The bed of our bench router sags between its ends, and I need a support that runs across beneath it.

Take the bench top as height zero and the machine's centre line as x = 0. Three bed bearers cross overhead at x = -360, 0 and +360. Each is 80 mm wide, with its underside 20 mm above the bench. The support must touch the bench and all three bearers, and keep the bearers at their spacing. A cable tray limits it to x = ±430.

In the worst case the whole 400 N of board and work stands over one crossing. Dust and chips collect here. Each machine has two of these, so 1,200 a year.

The load passes straight down from bearer to bench, so this piece works as packing and hardly bends. What matters is an even height of 20 mm over its whole length.

A 20 x 40 slotted extrusion in 6063-T6, laid flat, has that height as drawn and needs no machining. The 40 mm width gives it a steady foot. Each long edge has a slot at mid-height, 10 mm above the bench, where angle brackets can hold the bearers from below and slide to their places.

The outer bearers' far edges are 720 + 80 = 800 mm apart, so I saw it to 800 and every bearer rests on it across its full width. That ends 30 mm short of the tray limit. Nothing bolts to the ends, so they stay untapped.

CAD program (build123d, mm):

```python
"""Middle member. Drawn along z from 0 to 800, with y up: the bench top lies at y = -10 and the machine's centre line at z = 400."""

from build123d import *

M5 = 5
GRID = 20
PROFILE_R = 1.5
CORE_D = 4.2  # core holes, at the tapping size of M5
END_TAP = 20
LIP = 1.8
SLOT_HALF = [(4.6, 0), (3.1, -1.5), (3.1, -LIP), (5.5, -LIP), (5.5, -3.4), (2.8, -6.1)]
CELL = [(6.1, 2.8), (0, 8.2), (-6.1, 2.8), (-6.1, -2.8), (0, -8.2), (6.1, -2.8)]
BEAM_W = 4 * GRID
BEARER_PITCH = 360
MIDDLE_L = 2 * BEARER_PITCH + BEAM_W


def handed(points, hand):
    return [(hand * x, *rest) for x, *rest in points]


def symmetric(half):
    """A closed outline from its right half."""
    return half + handed(half[::-1], -1)


def on_face(points, z):
    return [(x, y, z) for x, y in points]


def v_slots(places):
    """Slots whose mouths lie at (x, y), facing angle degrees from +y."""
    with BuildSketch() as slots:
        with Locations(*[Location((x, y), angle) for x, y, angle in places]):
            Polygon(*symmetric([(SLOT_HALF[0][0], 1), *SLOT_HALF])[::-1], align=None)
    return slots.sketch


def flat_section(cells):
    """V-slot 20 x (20 x cells)."""
    cores = [(k - (cells - 1) / 2) * GRID for k in range(cells)]
    mouths = [(x, GRID / 2, 0) for x in cores] + [(x, -GRID / 2, 180) for x in cores]
    slots = v_slots(mouths + [(cells * GRID / 2, 0, -90), (-cells * GRID / 2, 0, 90)])
    with BuildSketch() as section:
        RectangleRounded(cells * GRID, GRID, PROFILE_R)
        add(slots, mode=Mode.SUBTRACT)
        with GridLocations(GRID, 0, cells - 1, 1):
            Polygon(*CELL, align=None, mode=Mode.SUBTRACT)
        with GridLocations(GRID, 0, cells, 1):
            Circle(CORE_D / 2, mode=Mode.SUBTRACT)
    return section.sketch


section = flat_section(2)
length = MIDDLE_L
tapped = ()

with BuildPart() as bar:
    extrude(section, amount=length, dir=(0, 0, 1))
    if tapped:
        with Locations(*on_face(tapped, END_TAP / 2), *on_face(tapped, length - END_TAP / 2)):
            Cylinder(M5 / 2, END_TAP, mode=Mode.SUBTRACT)

result = bar.part
```
